Loosening one piece should free the plasma torch on a cutting robot. That piece is the cap which presses the torch into its holder.

- Torch: a shaft of 35 mm diameter, plain for 59 mm.
- The holder grips the other half of the shaft. It is 60 mm wide and 58 mm long. Its split face lies 0.5 mm short of the torch's axis, and the cap is to leave the same.
- The holder has four M5 threads, 14 mm deep, at 24 mm to each side of the axis and 11.5 mm to each side of the middle.
- The grip must hold 200 N along the torch.
- 300 a year.
- The cap is the outermost thing beside the torch. Hoses brush past it, and it passes close to the sheet in bevel cuts.

Because hoses rub here, the outside should have no corners. The cap is half a barrel, 60 mm across and 58 mm long, with its ends rounded at 11 mm. That makes it lathe work: a ring of 6061-T6 is turned with its 35 mm bore, so inside and outside run true. Then it is drilled, milled down to just under half, and anodised.

The milled face stops 0.5 mm from the axis. With the holder's equal share this leaves a 1 mm gap, so the screws always press on the torch and never close metal on metal.

The four screws sit in 10 mm counterbores, sunk until 8.5 mm of metal remains below the heads. The heads' outer edges still stand up to 1.5 mm proud of the round outline, which I accept. An M5x20 screw gets about 10 mm of thread.

With friction of 0.15 on both halves, 200 N along the torch needs 200 / 0.3 = 667 N of clamping, or 167 N a screw.

The model, in build123d:

```python
"""Torch holder cap. Half a barrel round the torch's shaft."""

import math
from collections import namedtuple
from build123d import *

Z = Vector(0, 0, 1)
ADD = Mode.ADD
CUT = Mode.SUBTRACT
PITCH = {3: 0.5, 4: 0.7, 5: 0.8, 6: 1, 8: 1.25, 10: 1.5, 12: 1.75, 16: 2}
TAP_DRILL = {3: 2.5, 4: 3.3, 5: 4.2, 6: 5, 8: 6.8, 10: 8.5, 12: 10.2}
CLEARANCE = {3: 3.4, 4: 4.5, 5: 5.5, 6: 6.6, 8: 9, 10: 11, 12: 13.5, 16: 18}
DRILL_POINT = 140
HOLDER_WIDTH = 60
HOLDER_HEIGHT = 58
HOLDER_GAP = 1
HOLDER_CORNER = 11
HOLDER_SCREWS = (48, 23)
TORCH_DIAMETER = 35
Holes = namedtuple("Holes", "spots out size depth kind sink fine", defaults=[None, None])


def corners(width, height):
    return [(u * width / 2, v * height / 2) for u, v in ((1, 1), (-1, 1), (-1, -1), (1, -1))]


def facing(at, out):
    return Plane(origin=at, z_dir=out)


def turned(profile, frame=Plane.XY, mode=ADD):
    """Revolves (radius, height) corners about the frame's z; a third number rounds that corner."""
    with BuildSketch(Plane(frame.origin, frame.x_dir, -frame.y_dir)) as half:
        with BuildLine():
            Polyline([p[:2] for p in profile], close=True)
        make_face()
        for p in profile:
            if len(p) > 2:
                fillet(half.vertices().sort_by_distance(p[:2])[0], p[2])
    revolve(half.sketch, Axis(frame.origin, frame.z_dir), mode=mode)


def pitch_of(holes):
    return holes.fine or PITCH.get(holes.size, 0)


def drill_depth(holes):
    """How deep the drill's full diameter goes."""
    return holes.depth + {"tap": 3 * pitch_of(holes), "ream": 1}.get(holes.kind, 0)


def drill_size(holes):
    if holes.kind.startswith("tap"):
        return holes.size - holes.fine if holes.fine else TAP_DRILL[holes.size]
    return CLEARANCE[holes.size] if holes.kind == "clear" else round(holes.size - 0.2 * holes.kind.startswith("ream"), 1)


def drill(*groups):
    for holes in groups:
        core, deep = drill_size(holes) / 2, drill_depth(holes)
        radius = core if holes.kind == "clear" else holes.size / 2
        profile = [(0, 0), (radius, 0), (radius, -holes.depth)]
        if holes.sink:
            profile[1:2] = [(holes.sink[0] / 2, 0), (holes.sink[0] / 2, -holes.sink[1]), (radius, -holes.sink[1])]
        if deep > holes.depth:
            profile += [(core, -holes.depth), (core, -deep), (0, -deep - core / math.tan(math.radians(DRILL_POINT / 2)))]
        else:
            profile.append((0, -deep))
        with BuildPart(mode=Mode.PRIVATE) as hole:
            turned(profile)
        with Locations(*[facing(spot, holes.out) for spot in holes.spots]):
            add(hole.part, mode=CUT)


HOLDER_CAP_HOLES = Holes([Vector(x, y, HOLDER_WIDTH / 2) for x, y in corners(*HOLDER_SCREWS)], Z, 5, (HOLDER_WIDTH - HOLDER_GAP) / 2, "clear", (10, 21))
HOLDER_CAP_PROFILE = [(TORCH_DIAMETER / 2, -HOLDER_HEIGHT / 2), (HOLDER_WIDTH / 2, -HOLDER_HEIGHT / 2, HOLDER_CORNER), (HOLDER_WIDTH / 2, HOLDER_HEIGHT / 2, HOLDER_CORNER), (TORCH_DIAMETER / 2, HOLDER_HEIGHT / 2)]

with BuildPart() as cap:
    turned(HOLDER_CAP_PROFILE, Plane.XZ)
    split(bisect_by=Plane.XY.offset(HOLDER_GAP / 2))
    drill(HOLDER_CAP_HOLES)

result = cap.part
```
